Four hollow metal rails make the frame of a clean-room air filter. Design the piece that joins two of them at a corner; one design must serve all four.

Datum: the centre of the corner, at mid-height; mm.
- The rails leave at 90° to each other. Both are boxes 14 wide and 69 high outside, with a hollow of 11.6 x 66.6 centred in that width.
- Their ends are sawn square and stop 7 from the datum. The corner fills the space between them and finishes flush with their outside.
- Soft gaskets, 12 wide, cross the corner on its top and bottom. Air at 400 Pa must not get past them or through the joint.

Up to 63 N passes from one rail to the other, vertically, when the filter hangs from its ends. Air is 0 to 40 °C and no silicone is allowed. We need 8,000 a year.

A square post with two tongues fills the corner and plugs both rails. At 8,000 a year it is injection moulded, in ABS, which glues well.

- The post is 14 x 14 x 69 mm. The rails butt on its square shoulders, which fixes the frame's size.
- Each tongue is 11.3 x 66.3 mm and 18 mm long. That leaves at least 0.15 mm all round for glue, which holds the rail and seals its hollow.
- A solid post would sink, so pockets core it out through one tongue; the other is cored from its side. All of them open inside the rails. Top and bottom stay closed for the gaskets.
- Tongue walls are 1.6 mm and post walls about 3 mm.
- It draws along one tongue, with 0.5° of draft except on the square shoulder beside it. That lowers the gasket face by 0.12 mm.

The 63 N bears on 11.3 x 18 mm of tongue, or 0.3 MPa.

CAD program (CadQuery, mm):

```python
"""Frame corner. Drawn from its mould along x: both gasket faces are closed, and both rails butt on square shoulders. Each tongue plugs a rail, glued all round."""

import cadquery as cq

FILTER_H = 69
RAIL_W = 14
RAIL_WALL = 1.2  # a wall of 1.0 doesn't come through the die
TONGUE_L, CORNER_WALL, GLUE_GAP, CORNER_DRAFT = 18, 1.6, 0.15, 0.5
TONGUE_W, TONGUE_H = RAIL_W - 2 * (RAIL_WALL + GLUE_GAP), FILTER_H - 2 * (RAIL_WALL + GLUE_GAP)


def corner_pockets():
    """They core the post through one tongue, and the other tongue from its side; all open inside the rails."""
    pitch = (TONGUE_H - CORNER_WALL) / 2
    pockets = cq.Workplane()
    for mouth, y, width, back in (
        (RAIL_W / 2 + TONGUE_L, 0, TONGUE_W, RAIL_W / 2 - RAIL_WALL),
        (TONGUE_W / 2, (RAIL_W + TONGUE_L - CORNER_WALL) / 2, TONGUE_L + CORNER_WALL, TONGUE_W / 2),
    ):
        openings = (
            cq.Sketch()
            .push([(-pitch / 2, y), (pitch / 2, y)])
            .rect(pitch - CORNER_WALL, width - 2 * CORNER_WALL)
            .reset()
            .vertices()
            .fillet(1)
        )
        pockets = pockets.add(
            cq.Workplane("ZY", origin=(mouth, 0, 0))
            .placeSketch(openings)
            .extrude(mouth + back - CORNER_WALL, taper=CORNER_DRAFT)
        )
    return pockets


half = RAIL_W / 2
post = (
    cq.Workplane("ZY", origin=(half, 0, 0))
    .center(0, half)
    .rect(FILTER_H, 2 * RAIL_W)
    .extrude(RAIL_W, taper=CORNER_DRAFT)
    .cut(cq.Workplane().box(2 * RAIL_W, 2 * RAIL_W, 2 * FILTER_H).translate((0, half + RAIL_W, 0)))
)
tongue_x = (
    cq.Workplane("YZ", origin=(half, 0, 0))
    .rect(TONGUE_W, TONGUE_H)
    .extrude(TONGUE_L, taper=CORNER_DRAFT)
)
tongue_y = (
    cq.Workplane("ZY", origin=(TONGUE_W / 2, 0, 0))
    .center(0, (half + TONGUE_L) / 2)
    .rect(TONGUE_H, half + TONGUE_L)
    .extrude(TONGUE_W, taper=CORNER_DRAFT)
)

result = post.union(tongue_x).union(tongue_y).cut(corner_pockets())
```
